The left wing panel of a 5.7 kg survey aircraft needs its upper covering, which also carries compression when the panel lifts 110 N in a 4 g pull-out. From the root, the panel is 997 mm long and its chord tapers from 295 to 207 mm, with the leading edge swept back 58 mm; eight ribs have their inboard faces at 0, 152, 304.5, 477, 572, 712, 852 and 994 mm, with five stringers under this skin, three of them to the tip. At the front it ends in a rebate 5.4 mm behind the nose corner of a solid leading-edge strip, and from 307.5 mm outward an aileron takes the last 40 mm of chord. Mass counts, and thirty are wanted a year.

A covering of about 0.23 m² has to be light and still resist buckling. Birch aircraft plywood of 0.8 mm weighs about 0.13 kg here. It is cut flat by laser, bent hot, sealed and painted.

The section is drawn as eight flats joined by seven rounded bends, all running along the span. The face grain runs the same way, so the sheet carries the span's compression along its strong direction and bends across its weak one. The flats also give the stringers straight, even seats.

The skin lies 0.1 mm off the ribs for glue. Inboard it runs to the trailing edge. Outboard of 307.5 mm it stops 0.6 mm ahead of the aileron's hinge line, so the surface can turn. The servo is reached from below, so this skin has no openings.

CAD program (CadQuery, mm):

```python
"""Upper skin left.

x forward from the wing's root leading edge, y outward from the aircraft's middle, z up. The root lies at y = 93, so stations from the root are y - 93.
"""

import math
import cadquery as cq

GLUE = 0.1  # bond line
PLY = 3
ROOT_Y = 93
TIP_Y = 1090
ROOT_CHORD, TAPER, SWEEP, DIHEDRAL, WING_Z = 295, 0.088, 0.058, 0.012, 1  # slopes per mm of span
SKIN = 0.8  # face grain along the span
FOIL = [(100, 0), (69, 6.1), (53, 7.85), (40, 8.6), (29, 8.6), (19.5, 7.8), (11, 6.25), (4, 3.85), (-1.3, -0.9),
        (4.8, -2.9), (12, -3.5), (24, -3.5), (100, 0)]  # corners where the flats meet, % of chord: 12 % thick, 3 % camber
NOSE_CORNER = 8
NOSE_R = 3
SKIN_START = 5.4  # from the nose corner
RIBS = [ROOT_Y, 245, 397.5, 570, 665, 805, 945, TIP_Y - PLY]  # inboard faces
NOTCH_Y = RIBS[2] + PLY
HINGE_GAP = 0.6
AILERON_CHORD, AILERON_STATION = 40, 637


def wing_corners(y):
    """The corners of the section inside the skins, from the trailing edge over the top and back underneath."""
    span = y - ROOT_Y
    chord = ROOT_CHORD - TAPER * span
    return [cq.Vector(-SWEEP * span - chord * u / 100, y, WING_Z + DIHEDRAL * span + chord * v / 100) for u, v in FOIL]


def wing_radii():
    """Each corner is rounded by the largest radius for which the tip has room."""
    p = wing_corners(TIP_Y)
    radii = [math.floor((min((b - a).Length, (c - b).Length) / 2 - SKIN) / math.tan((b - a).getAngle(c - b) / 2))
             for a, b, c in zip(p, p[1:], p[2:])]
    radii[NOSE_CORNER - 1] = NOSE_R
    return [0, *radii, 0]


def wing_line(y, out):
    """Flats and arcs from the trailing edge over the top to the nose, this far outside the ribs."""
    p, radii = wing_corners(y)[:NOSE_CORNER + 1], wing_radii()[1:NOSE_CORNER]
    ways = [(b - a).normalized() for a, b in zip(p, p[1:])]
    normals = [cq.Vector(-w.z, 0, w.x) for w in ways]
    here, edges = p[0] + normals[0] * out, []
    for corner, r, w0, w1, n0, n1 in zip(p[1:], radii, ways, ways[1:], normals, normals[1:]):
        centre = corner - w0 * (r * math.tan(w0.getAngle(w1) / 2)) - n0 * r
        a, b, c = (centre + n * (r + out) for n in (n0, (n0 + n1).normalized(), n1))
        edges += [cq.Edge.makeLine(here, a), cq.Edge.makeThreePointArc(a, b, c)]
        here = c
    return [*edges, cq.Edge.makeLine(here, p[-1] - ways[-1] * SKIN_START + normals[-1] * out)]


def wing_normal(k):
    """Outward from the flat between corners k and k + 1."""
    root, tip = wing_corners(ROOT_Y), wing_corners(TIP_Y)
    return (root[k + 1] - root[k]).cross(tip[k] - root[k]).normalized()


OUTSIDE = GLUE + SKIN


def section(y):
    outer, inner = (wing_line(y, out) for out in (OUTSIDE, GLUE))
    return cq.Wire.assembleEdges([
        *outer,
        cq.Edge.makeLine(outer[-1].endPoint(), inner[-1].endPoint()),
        *inner,
        cq.Edge.makeLine(inner[0].startPoint(), outer[0].startPoint()),
    ])


# on the hinge line at the horn: Y outward along it, X forward
forward = (wing_normal(0) + wing_normal(len(FOIL) - 2)).normalized() * -1.0
along = wing_corners(TIP_Y)[0] - wing_corners(ROOT_Y)[0]
hinge = cq.Plane(wing_corners(AILERON_STATION)[0] + forward * AILERON_CHORD, forward, forward.cross(along))

aileron_notch = (
    cq.Workplane(hinge)
    .center((HINGE_GAP - 60) / 2, 50)
    .box(60 + HINGE_GAP, 900, 40)
    .intersect(cq.Workplane("XY").box(400, 1200 - NOTCH_Y, 130, centered=False).translate((-400, NOTCH_Y, -50)))
)

sheet = cq.Workplane(obj=cq.Solid.makeLoft([section(ROOT_Y), section(TIP_Y)], True))
result = sheet.cut(aileron_notch)
```
